Please design the sloping plate that closes the hull of a field robot between its floor and its front wall, so that it rides over ridges and stalk stubs.

Datum: the middle of the plate's foot line, on the floor's upper face. The outer face rises forward at 40°.

- Side walls: inner faces 181 mm each side; they meet the floor in bends of 3 mm inside radius.
- Front wall: inner face 123.9 mm ahead, lower edge 103 mm up.
- Upright cheeks join the two: their inner faces run from 125.4 mm off centre at the front wall to 181 mm off centre, 44.6 mm ahead.

All neighbours are 3 mm sheet of aluminium 5052. Electronics lie behind, so the joint must be watertight. Worst load: the wheels push the plate against a stub with 970 N. Mud and liquid fertiliser reach it. We need 40 a year.

The plate must close an odd-shaped gap tightly and take 970 N in its middle. I weld it in all round, so it is the same 5052 as its neighbours, laser-cut flat and coated after welding.

Thickness comes from the stub. I take a clamped plate, 161 mm long up the slope and about twice as wide. A load F in its middle stresses the long edges with 1.0 × F / t², which gives 970 / 3² = 108 MPa in 3 mm sheet. Beside a weld 5052 softens to about 90 MPa, so under the worst push the middle of the foot and top welds yields a little and hands load to the metal beside it. The plate gives way only at 4π × 90 × 3² / 4 = 2545 N, 2.6 times the load. A 2 mm sheet would see 243 MPa and give way at 1131 N, too near the 970 N, so 3 mm it is.

The outline follows the hull. It is 362 mm wide at the foot, straight for 57 mm up the slope, then tapers to 250 mm at the top edge, 161 mm up. I leave 0.4 mm to the front wall and the cheeks, as bent sheet strays a little; the straight sides meet the side walls without a gap. The two foot corners are rounded to 4.5 mm to sit in the bends between floor and walls.

CAD program (build123d, mm):

```python
"""Chin. It fills the tub from wall to wall, its corners rounded into the bends; y runs down the slope."""

import math
from build123d import *

def sin(degrees):
    return math.sin(math.radians(degrees))


def cos(degrees):
    return math.cos(math.radians(degrees))


def tan(degrees):
    return math.tan(math.radians(degrees))


T = 3
HALF = 184
BELLY = 115
NOSE_Y, NOSE_HALF, FACET = -175, 127, 55
CHIN, CHIN_TOP = 40, 222
REAR_Y = 780
INSIDE = HALF - T
FACET_L = (HALF - NOSE_HALF) / cos(FACET)
CORNER_Y = NOSE_Y + FACET_L * sin(FACET)
CHIN_FOOT = NOSE_Y + T + (CHIN_TOP - BELLY) / tan(CHIN)
CHIN_SEAT = CHIN_FOOT - T / tan(CHIN)


def mirrored(points):
    """A whole outline from its right half."""
    return [*points, *[(-x, y) for x, y in points[::-1]]]


def tub_plan(inset, rear=REAR_Y):
    """The right half of the tub's outline from above, from the nose back."""
    return [(NOSE_HALF - inset * tan(FACET / 2), NOSE_Y + inset), (HALF - inset, CORNER_Y + inset * tan(45 - FACET / 2)), (HALF - inset, rear - inset)]


along = lambda y: (y - CHIN_SEAT) / cos(CHIN)
tip, corner = tub_plan(T + 0.4)[:2]
with BuildPart() as chin:
    with BuildSketch() as plate:
        Polygon(*mirrored([(tip[0], along(tip[1])), (INSIDE, along(corner[1] + 0.6)), (INSIDE, 0)]), align=None)
        fillet(plate.vertices().group_by(Axis.Y)[-1], 4.5)
    extrude(amount=T)

result = chin.part
```
